Design the outer shell of a toy puppy's left hind leg. It closes on an inner half that is driven by the walking mechanism, and it holds the paw.

Coordinates are (rearward, up); depth is outward from the toy's middle.
- Seam: an upright plane at depth 31 where the rearward coordinate is 26, turned 16° so that it runs outward toward the front. Its outline spans 9 to 49 rearward and 9 to 42 up.
- Inner half: a 2 mm dowel at (15.5, 23); a boss at (41.3, 22) for a 2.2 × 6.5 screw driven from outside, with 4.9 mm for its thread.
- A 6.7 mm round cap hides that screw. Its rim may carry a 0.5 mm gate stub.
- Paw: its halves clamp 2 mm of material on a 2.2 mm screw at (18.3, 5.8), depth 33, square to the seam. They leave 0.2 mm round the full shape of the leg's lower end, more where its surface is sunk, and their inner floor is at 2.5 up.
- Loads: 55 N up from the floor; 90 N pull on the paw.
- Yearly need: 100,000.

The inner side is taken up by the drive, so the screw has to come from outside and be hidden. It stands in a 6.8 mm well whose floor is 1.6 mm thick, inside a raised ring that reads as a hip joint. The ring's face is turned 28° to follow the rounded leg. A shallow pocket in the floor receives the cap's gate stub, so the cap sits square.

The shell is moulded ABS, 1.7 mm thick (1 mm in the sunken panel), and bulges 9.5 mm from the seam. The seam is turned 16°, but well, dowel socket and paw tab are all drawn straight across the toy, so no slide is needed.

Floor load first reaches the 2 mm tab, whose slot leaves the screw 0.15 mm of play; after 0.2 mm the haunch's rounded lower end bears on the paw as well, but only behind the sunken panel, which stays 0.9 mm clear. The tab also has to hold the paw on. Beside its slot about 9 mm² remains, or 10 MPa under 90 N, but bending governs, and ABS yields at about 40 MPa. The screw pulls on the bar under the slot, 3.3 mm long, 1.75 mm high and 2 mm thick, and bends it to about 36 MPa (90 × 3.3 / 8 = 37 N mm on 1.02 mm³); a bar 1.45 mm high would reach 53 MPa. That leaves only a tenth in hand, besides what the slot's rounded ends add, but the tab can't reach lower: it ends 0.3 mm above the paw's floor, and the floor load takes up 0.2 mm of that. The 2.3 mm of tab before the slot carries the bar's end moment and its share of the pull at about 31 MPa, where 1.3 mm would bend to over 65 MPa. The slot's ends have a radius of 1.25 mm, so no sharp corner starts a crack.

The tab hangs on the open edge of the 1 mm panel, where a 4 mm lever on some 17 mm of wall alone would give roughly 130 MPa. Two ribs inside the shell, 1 mm thick, therefore tie it to the outer wall. They reach 19.5 up, because the wall curves upward beneath them: at the end of that lever rib and wall are still some 7 mm deep together, which gives about 22 MPa (90 × 4 = 360 N mm on 16 mm³). On so thin a panel they may leave faint sink marks above the paw. A panel edge with a 0.7 mm step and a low knee rib decorate the surface without added pieces.

The part in CadQuery (millimetres):

```python
"""Left outer haunch. The outer (LEFT) or inner (RIGHT) half of a hind leg; the inner one is keyed to the walking mechanism."""

import math
import cadquery as cq

WALL, DRAFT, RIB, RIB_DRAFT = 1.6, 1.5, 1.2, 0.6
FIT = 0.1
RUN = 0.2
SCAR = 0.5  # the most that a gate leaves standing; a pocket or a flat keeps it off a face that runs or seats
SIDE = cq.Plane.named("XZ")  # its normal points to the dog's left; depths along it are measured from the middle
CLEAR_D = 2.4
HEAD_D = 4.2
TUBE_D = 7.1
DOWEL_D, DOWEL_H, DOWEL_BOSS_D = 2, 2, 4
HAUNCH = [(9, 24), (12.6, 38), (25.5, 42), (39, 36.5), (47.8, 25), (47.3, 13.5), (32, 8.8), (14.5, 11)]
HAUNCH_FULL = (2.3, 2.4, 2.5, 2.4, 2.3, 2.2, 2.4, 2.4)
HAUNCH_DEPTH, HAUNCH_APEX, HAUNCH_WALL = 9.5, (29, 23), 1.7
ARMOUR, ARMOUR_STEP = [(0, 35), (10, 34), (16, 32.3), (20.5, 29), (23.5, 22), (27, 15), (31, 10), (31, 0), (0, 0)], 0.7
KNEE_RIB, KNEE_RIB_H = [(21.8, 25), (20.3, 20.5), (22.3, 14.8), (26.5, 14.8), (27.5, 17)], 0.35
HIP_BOSS = (41.3, 22)
HIP_BOSS_D = 11
HIP_BOSS_W = 35.6
HIP_BOSS_TURN = 28
CAP_D = 6.7
KNEE_DOWEL = (15.5, 23)
ANKLE, TOE_OUT = (26, -31), 16
PAW_SCREW = (-8, 5.8)
TONGUE_T = 2
ANKLE_TAB = [(-3.6, 1.9), (-3.6, -1.9), (-2.8, -3), (2.4, -3), (3.4, -1.7)]
ANKLE_SLOT, ANKLE_SLOT_R = (-0.05, 0.75), 1.25  # the middles of its round ends, and their radius
TAB_RIBS, TAB_RIB_T, TAB_RIB_TOP = (18, 22), 1, 19.5  # inside the shell, from the tab to the outer wall
ANKLE_ROOT = [(-2, 9.8), (-10.5, 11.6)]
FAR = 60  # beyond any shell


def polar(at, length, angle):
    return at[0] + length * math.cos(math.radians(angle)), at[1] + length * math.sin(math.radians(angle))


def slope(angle):
    return math.tan(math.radians(angle))


def post(at, d, start, end, draft=RIB_DRAFT):
    """A round post along SIDE's normal, d across at its start; it widens toward its end by the draft."""
    base = cq.Plane(SIDE.toWorldCoords((*at, start)), xDir=SIDE.yDir + SIDE.xDir * 0.3, normal=SIDE.zDir)
    high = end - start
    if draft:
        solid = cq.Solid.makeCone(d / 2, d / 2 + high * slope(draft), high)
    else:
        solid = cq.Solid.makeCylinder(d / 2, high)
    return cq.Workplane(obj=solid.moved(cq.Location(base)))


def prism(points):
    """A polygon drawn along SIDE's normal."""
    return cq.Workplane(SIDE).polyline(points).close().extrude(FAR)


def loop(points, count):
    """Samples of the closed cubic spline through the points."""
    n, poles = len(points), points
    for _ in range(24):
        poles = [[(6 * p - a - b) / 4 for p, a, b in zip(points[k], poles[k - 1], poles[(k + 1) % n])] for k in range(n)]
    places = [divmod(n * (k + 0.5) / count, 1) for k in range(count)]
    shares = lambda t: ((1 - t) ** 3, 4 - 6 * t * t + 3 * t ** 3, 1 + 3 * t * (1 + t - t * t), t ** 3)
    return [cq.Vector(*(sum(w * poles[(int(k) + j - 1) % n][i] for j, w in enumerate(shares(t))) / 6 for i in range(3))) for k, t in places]


def inset(rim, by):
    """The samples of a closed outline, moved inward."""
    way = math.copysign(1, sum(a.x * b.y - a.y * b.x for a, b in zip(rim, rim[1:] + rim[:1])))
    runs = [rim[(k + 1) % len(rim)] - rim[k - 1] for k in range(len(rim))]
    return [p + cq.Vector(-t.y, t.x, 0).normalized() * (by * way) for p, t in zip(rim, runs)]


def wire(points):
    """A smooth closed wire through the points."""
    way = (points[1] - points[-1]) * (2 / 3) - (points[2] - points[-2]) * (1 / 12)
    edge = cq.Edge.makeSpline([*points, points[0]], tangents=[way, way], parameters=list(range(len(points) + 1)), scale=False)
    return cq.Wire.assembleEdges([edge])


def dome(plane, outline, height, apex, wall, along, count=24, rings=16):
    """Half a rounded body: the outline on the plane closes toward the apex, with draft. With wall it is so much smaller all round."""
    rim, apex, high = inset(loop(outline, count), wall), cq.Vector(*apex), height - wall
    full = sum(p.z for p in rim) / count
    fine = [(math.cos(t) ** (2 / full), math.sin(t) ** (2 / full)) for t in (k * math.pi / 1600 for k in range(800)) if math.cos(t) ** (2 / full) > 0.06]
    run = [0]
    for a, b in zip(fine, fine[1:]):
        run.append(run[-1] + math.dist(a, b))
    sections = []
    for k in range(rings):
        rise = max(f[1] for f, r in zip(fine, run) if r <= run[-1] * k / (rings - 1))
        ring = []
        for p in rim:
            out = cq.Vector(p.x, p.y, 0) - apex
            flat = apex + out * ((1 - rise ** p.z) ** (1 / p.z) * (1 - slope(DRAFT) * rise * high / out.Length))
            ring.append(plane.toWorldCoords(flat) + along * (rise * high))
        sections.append(wire(ring))
    return cq.Workplane(obj=cq.Solid.makeLoft(sections))


def paw_plane():
    """The left paw's middle plane: X toward the heel, Y up, Z outward."""
    x, y = polar((0, 0), 1, TOE_OUT)
    return cq.Plane((*ANKLE, 0), xDir=(x, y, 0), normal=(y, -x, 0))


def depth_at(at):
    """How far from the middle the paw's slanted plane lies at (x, z)."""
    return -ANKLE[1] - (at[0] - ANKLE[0]) * slope(TOE_OUT)


def haunch_body(wall=0.0):
    """The left haunch's outer half: it lies on the paw's middle plane and is drawn along Y."""
    plane = paw_plane()
    flat = lambda x, z: ((x - plane.origin.x) / plane.xDir.x, z)
    outline = [(*flat(*p), full) for p, full in zip(HAUNCH, HAUNCH_FULL)]
    return dome(plane, outline, HAUNCH_DEPTH, flat(*HAUNCH_APEX), wall, SIDE.zDir)


def ankle_tab():
    """The paw's screw passes through its slot and clamps it."""
    plane, (u, v) = paw_plane(), PAW_SCREW
    outline = [(u + a, v + b) for a, b in ANKLE_TAB] + ANKLE_ROOT
    rim = [polar((u + a, v), ANKLE_SLOT_R, turn + 15 * k) for a, turn in zip(ANKLE_SLOT, (90, -90)) for k in range(13)]
    outer, slot = [cq.Wire.makePolygon([plane.toWorldCoords(p) for p in points], close=True) for points in (outline, rim)]
    return cq.Workplane(obj=cq.Solid.extrudeLinear(outer, [slot], SIDE.zDir * (TONGUE_T / SIDE.zDir.dot(plane.zDir))))


def hip_boss_top():
    """All beyond the slanted face of the ring on the haunch."""
    x, y = polar((0, 0), 1, HIP_BOSS_TURN - 90)
    plane = cq.Plane((HIP_BOSS[0], -HIP_BOSS_W, HIP_BOSS[1]), xDir=(0, 0, 1), normal=(x, y, 0))
    return cq.Workplane(plane).circle(1.5 * HIP_BOSS_D).extrude(FAR / 3)


def hip_floor():
    return depth_at(HIP_BOSS) + WALL


def cap_well(grow=0.0):
    return post(HIP_BOSS, CAP_D + FIT + 2 * min(grow, RIB), hip_floor() - grow, FAR)


def cap_gate_pocket():
    """In the well's floor, under the gate on the cap's rim."""
    low = hip_floor() - SCAR - FIT
    gate = cq.Workplane("XZ", origin=(HIP_BOSS[0] + HEAD_D / 2 + FIT, -low, HIP_BOSS[1])).box(
        CAP_D, CAP_D, SCAR + FIT, centered=(False, True, False)
    )
    return post(HIP_BOSS, CAP_D + FIT, low, hip_floor(), 0).intersect(gate)


def tab_rib(x):
    """It widens outward by the draft."""
    long = FAR + ANKLE[1]
    grown = long * slope(RIB_DRAFT)
    return cq.Workplane("XY", origin=(x, -FAR, -grown)).wedge(
        TAB_RIB_T + 2 * grown, long, TAB_RIB_TOP + 2 * grown,
        grown, grown, TAB_RIB_T + grown, TAB_RIB_TOP + grown,
        centered=(True, False, False),
    )


middle, knee = hip_floor() - WALL, depth_at(KNEE_DOWEL)

room = (
    haunch_body(HAUNCH_WALL)
    .cut(cap_well(WALL))
    .cut(post(KNEE_DOWEL, DOWEL_BOSS_D, knee, knee + FAR / 3))
)
for x in TAB_RIBS:  # the ribs that carry the paw's tab
    room = room.cut(tab_rib(x))

hip_ring = post(HIP_BOSS, HIP_BOSS_D + 0.5, middle + 2.5, HIP_BOSS_W + HIP_BOSS_D / 2, -DRAFT).cut(hip_boss_top())
half = (
    haunch_body()
    .cut(prism(ARMOUR))
    .union(haunch_body(ARMOUR_STEP))
    .union(haunch_body(ARMOUR_STEP - KNEE_RIB_H).intersect(prism(KNEE_RIB)))
    .union(hip_ring)
    .cut(room)
)
for at, d, w in ((HIP_BOSS, TUBE_D, middle), (KNEE_DOWEL, DOWEL_BOSS_D, knee)):
    half = half.union(post(at, d - RUN, w, w + 1.5, 0))

result = (
    half.union(ankle_tab())
    .cut(cap_well())
    .cut(cap_gate_pocket())
    .cut(post(HIP_BOSS, CLEAR_D, 0, FAR, 0))
    .cut(post(KNEE_DOWEL, DOWEL_D + FIT, knee - 0.5, knee + DOWEL_H + 2 * FIT, 0))
)
```
